Two push buttons on a bench heater's panel pass a gloved finger's press to tactile switches; with two in each heater, 20,000 are needed a year. Take z = 0 at the seat on the panel's inner side. The oval opening is 14.4 x 8.2 mm, and the panel's outer face is at about z 2.8. Centred below it is a switch plunger, 3.5 mm across, with its top at z -2.2; it gives way at 2.5 N, travels 0.3 mm and pushes back. The second opening is 12.8 mm away across the ovals' short side. The button goes in from inside before the circuit board is fitted and must not fall out. Tolerances must never hold the switch down.

The switch supplies the click, the stop and the return, so the button only has to pass on the push and stay in its hole. It is a hollow oval cap in moulded ABS, 14 x 7.8 mm, 0.2 mm clear of the opening on each side. It stands about 2.2 mm proud, so it can still be felt after its 0.3 mm of travel.

A flange, 1.2 mm wide and thick, keeps it from coming out. It rests 0.2 mm below the seat: if it touched, a tall switch or a thick panel would hold the dome pressed. The two flanges pass each other with 2.6 mm between them.

A 2 mm stem under the roof stands on the middle of the plunger and passes the push down. The cap is cored from below to a roof of 1.5 mm, and its sides have 1 degree of draft.

The model, in CadQuery:

```python
"""Key. It lies on its switch; the flange stays clear of the housing's seat at z = 0, so that no tolerance holds the switch down."""

import cadquery as cq

DRAFT = 1
KEY = (14, 7.8)
KEY_H = 5
KEY_Z = -3.8
KEY_WALL = 1.2
KEY_FLOAT = 0.2
BOARD_Z = -14
SWITCH_H = 8

key = (
    cq.Workplane("XY", origin=(0, 0, -KEY_FLOAT))
    .slot2D(*KEY)
    .extrude(KEY_H + KEY_FLOAT, taper=DRAFT)
    .faces(">Z")
    .edges()
    .fillet(1)
)
flange = (
    cq.Workplane("XY", origin=(0, 0, -KEY_FLOAT))
    .slot2D(KEY[0] + 2 * KEY_WALL, KEY[1] + 2 * KEY_WALL)
    .extrude(-KEY_WALL)
)
cavity = (
    cq.Workplane("XY", origin=(0, 0, -KEY_FLOAT - KEY_WALL))
    .slot2D(KEY[0] - 2 * KEY_WALL, KEY[1] - 2 * KEY_WALL)
    .extrude(KEY_H + KEY_FLOAT - 0.3, taper=DRAFT)
)
stem = cq.Workplane(
    obj=cq.Solid.makeCone(
        1, 1.15, KEY_H + 1, pnt=cq.Vector(0, 0, BOARD_Z + SWITCH_H - KEY_Z)
    )
)

result = key.union(flange).cut(cavity).union(stem)
```
